This deck closes the hub of a spraying multirotor, and 150 are needed a year. From the hub's centre, nose along x, it meets: eight arm roots at 22.5° and every 45° on, with M3 threads at radii 168 and 182.5, ±16.5 aside, a 6 mm pin at 193, 16 aside towards the y axis, and a latch dog dipping in beyond 187; cover tabs 14 x 1.5 at radius 174, every 45° from 0°; M4 tray posts at (±86, ±86); canopy brackets, M3 at radius 154.7, ±6, on the diagonals; 7 mm damper necks at (±38, ±26); 14 x 27 sockets at (-120, 0) and (-142, 0), M3 at y ±19; a mast, M3 at (204, ±8), and its lead's 8 mm grommet at x 182.5. Each arm pushes inward with 780 N, its plug, ending at radius 82, is pulled outward by hand, and the canopy seals at radius 174.

The deck takes eight inward pushes in its own plane, so a flat sheet is enough: 1.9 mm 6061, laser cut and anodised against spray.

Eight lobes reach out over the arm roots, and the rim is cut back between them. Over each plug is a window 66 mm long that widens from 28 to 40 mm, so that fingers can draw the plug outward. All windows end at radius 138, well inside the seal.

The spokes left between windows are at least 29 mm wide. The weakest is the rear one, which the battery sockets pierce: about 25 mm of metal remains beside a socket and its screws, and 780 / (25 x 1.9) gives 16 MPa.

A notch in each lobe, 7 mm wide at its inner end, makes room for the latch dog. An ear at the nose carries the mast. Rim and windows are chamfered by 0.3 mm on both faces, as hands and leads pass them.

The part in build123d (millimetres):

```python
"""Upper plate."""

import math
from build123d import *

CLEAR = {3: 3.4, 4: 4.5, 6: 6.6}
SHEET = 1.9
ARM_COUNT = 8
ARM_STEP = 360 / ARM_COUNT
ARM_ANGLES = [ARM_STEP * (k + 0.5) for k in range(ARM_COUNT)]
LOBE_R, LOBE_HALF = 201.5, 22
WAIST_R, WAIST_HALF = 179, 34
WINDOW = [(72, -14, 8), (138, -20, 12), (138, 20, 12), (72, 14, 8)]  # over each arm's plug
EDGE_BREAK = 0.3  # on both faces, round the plates' rims and the windows that fingers and leads pass
DOG_NOTCH_R, DOG_NOTCH_W = 186, 7  # room for the latch's dog, over the root's solid cheek
COVER_R = 174
COVER_T = 1.52
TAB_W = 14
TAB_PLAY = 0.3
FOLD_R, FOLD_PIN = 205, (-12, 16)  # the pin stands on the side that the arm swings to
FOLD_TURNS = [90 - a % 180 for a in ARM_ANGLES]
INDEX_SCREWS, REAR_SCREWS = [(-22.5, -16.5), (-22.5, 16.5)], [(-37, -16.5), (-37, 16.5)]
CANOPY_R = 174
CANOPY_BELT = 15
CANOPY_SIDE_R = 160
CANOPY_DRAFT = 3
CATCH_H = 16
CATCH_ANGLES = (45, 135, 225, 315)
CATCH_BODY = 6
CANOPY_BRACKET = dict(foot=18, leg=23, wide=22, holes=[(12, -6), (12, 6)])
TRAY_POST_AT = 86
DAMPER_AT = (38, 26)
DAMPER_HOLE = 7
PACK_SOCKET_X, PACK_SOCKET, PACK_SOCKET_SCREW_Y = (-120, -142), (14, 27), 19
MAST_X = 204
MAST_SCREW_Y = 8
MAST_GROMMET_X, MAST_GROMMET_HOLE = 182.5, 8  # the satellite lead's way in


def sin(a):
    return math.sin(math.radians(a))


def cos(a):
    return math.cos(math.radians(a))


def tan(a):
    return math.tan(math.radians(a))


def turn(points, angle):
    """Outline points, turned about the origin."""
    return [(x * cos(angle) - y * sin(angle), x * sin(angle) + y * cos(angle), *rest) for x, y, *rest in points]


def corners(x, y):
    return [(x, y), (-x, y), (-x, -y), (x, -y)]


CANOPY_SIDE = Vector(CANOPY_R - CANOPY_SIDE_R, CANOPY_BELT)
CANOPY_RIM = CANOPY_SIDE.X + CANOPY_SIDE_R / cos(CANOPY_DRAFT) + CANOPY_BELT * tan(CANOPY_DRAFT)
CATCH_R = CANOPY_RIM - CATCH_H * tan(CANOPY_DRAFT)
CANOPY_BRACKET_R = CATCH_R - CATCH_BODY - 1.5
PLATE_INDEX_SCREWS, PLATE_REAR_SCREWS = ([p for a in ARM_ANGLES for p in turn([(FOLD_R + x, y) for x, y in pair], a)] for pair in (INDEX_SCREWS, REAR_SCREWS))
PLATE_ROOT_SCREWS = PLATE_INDEX_SCREWS + PLATE_REAR_SCREWS
HANDS = [1 if t > 0 else -1 for t in FOLD_TURNS]
PLATE_FOLD_PINS = [turn([(FOLD_R + FOLD_PIN[0], hand * FOLD_PIN[1])], a)[0] for a, hand in zip(ARM_ANGLES, HANDS)]
PLATE_CANOPY_SCREWS = [p for a in CATCH_ANGLES for p in turn([(CANOPY_BRACKET_R - x, y) for x, y in CANOPY_BRACKET["holes"]], a)]
PLATE_SOCKET_SCREWS = [(x, s * PACK_SOCKET_SCREW_Y) for x in PACK_SOCKET_X for s in (1, -1)]
PLATE_MAST_SCREWS = [(MAST_X, s * MAST_SCREW_Y) for s in (1, -1)]
CUT = Mode.SUBTRACT


def outline(points):
    """A face through the corners (x, y), or (x, y, radius) where they are rounded."""
    if sum(a[0] * b[1] - a[1] * b[0] for a, b in zip(points, points[1:] + points[:1])) < 0:
        points = points[::-1]
    spots, runs = [Vector(p[0], p[1]) for p in points], []
    for k, p in enumerate(points):
        back, on = (spots[k - 1] - spots[k]).normalized(), (spots[(k + 1) % len(spots)] - spots[k]).normalized()
        half, r = back.get_angle(on) / 2, p[2] if len(p) > 2 else 0
        runs.append([spots[k] + back * (r / tan(half)), spots[k] + (back + on).normalized() * (r / sin(half) - r), spots[k] + on * (r / tan(half))] if r else [spots[k]])
    edges = []
    for run, following in zip(runs, runs[1:] + runs[:1]):
        edges += [Edge.make_three_point_arc(*run)] if len(run) == 3 else []
        edges += [Edge.make_line(run[-1], following[0])] if (run[-1] - following[0]).length > 1e-6 else []
    return Face(Wire(edges))


def drilled_at(spots, d):
    with Locations(*[tuple(p) for p in spots]):
        Circle(d / 2, mode=CUT)


def plate_outline(ears):
    """Eight lobes, with a waist between each two but at the nose. ears: further corners after a lobe, by its number."""
    points = []
    for k, a in enumerate(ARM_ANGLES):
        lobe = [(WAIST_R, -WAIST_HALF, 12), (LOBE_R, -LOBE_HALF, 3), (LOBE_R, LOBE_HALF, 3), (WAIST_R, WAIST_HALF, 12)]
        points += turn(lobe[k == 0:4 - (k == ARM_COUNT - 1)], a) + ears.get(k, [])
    return outline(points)


def cover_slots(tabs):
    with PolarLocations(COVER_R, ARM_COUNT), Locations(*[(0, y) for y in tabs]):
        Rectangle(COVER_T + TAB_PLAY, TAB_W + TAB_PLAY, mode=CUT)


def nose_ear(reach, half):
    nose = turn([(LOBE_R, LOBE_HALF)], -ARM_STEP / 2)[0][0]
    return [(nose, -half - 15, 8), (reach, -half, 8), (reach, half, 8), (nose, half + 15, 8)]


def upper_plate_blank():
    with BuildSketch(mode=Mode.PRIVATE) as blank:
        add(plate_outline({ARM_COUNT - 1: nose_ear(MAST_X + 15, 13)}))
        cover_slots((0,))
        for a in ARM_ANGLES:
            add(outline(turn(WINDOW, a)), mode=CUT)
            add(outline(turn(mirrored([(FOLD_R, DOG_NOTCH_W), (DOG_NOTCH_R, DOG_NOTCH_W / 2, 1.5)]), a)), mode=CUT)
        drilled_at(PLATE_ROOT_SCREWS + PLATE_CANOPY_SCREWS + PLATE_SOCKET_SCREWS + PLATE_MAST_SCREWS, CLEAR[3])
        drilled_at(corners(TRAY_POST_AT, TRAY_POST_AT), CLEAR[4])
        drilled_at(PLATE_FOLD_PINS, CLEAR[6])
        drilled_at(corners(*DAMPER_AT), DAMPER_HOLE)
        drilled_at([(MAST_GROMMET_X, 0)], MAST_GROMMET_HOLE)
        with Locations(*[(x, 0) for x in PACK_SOCKET_X]):
            RectangleRounded(PACK_SOCKET[0] + 0.5, PACK_SOCKET[1] + 0.5, 1, mode=CUT)
    return blank.face()


def mirrored(half):
    """A whole outline from its half on +y."""
    return half + [(x, -y, *r) for x, y, *r in half[::-1]]


with BuildPart() as plate:
    extrude(upper_plate_blank(), SHEET, dir=(0, 0, 1))
    for side in (0, -1):
        rim_and_windows = plate.faces().sort_by(Axis.Z)[side].wires().sort_by(SortBy.LENGTH)[-1 - ARM_COUNT:]
        chamfer(rim_and_windows.edges(), EDGE_BREAK)

result = plate.part
```
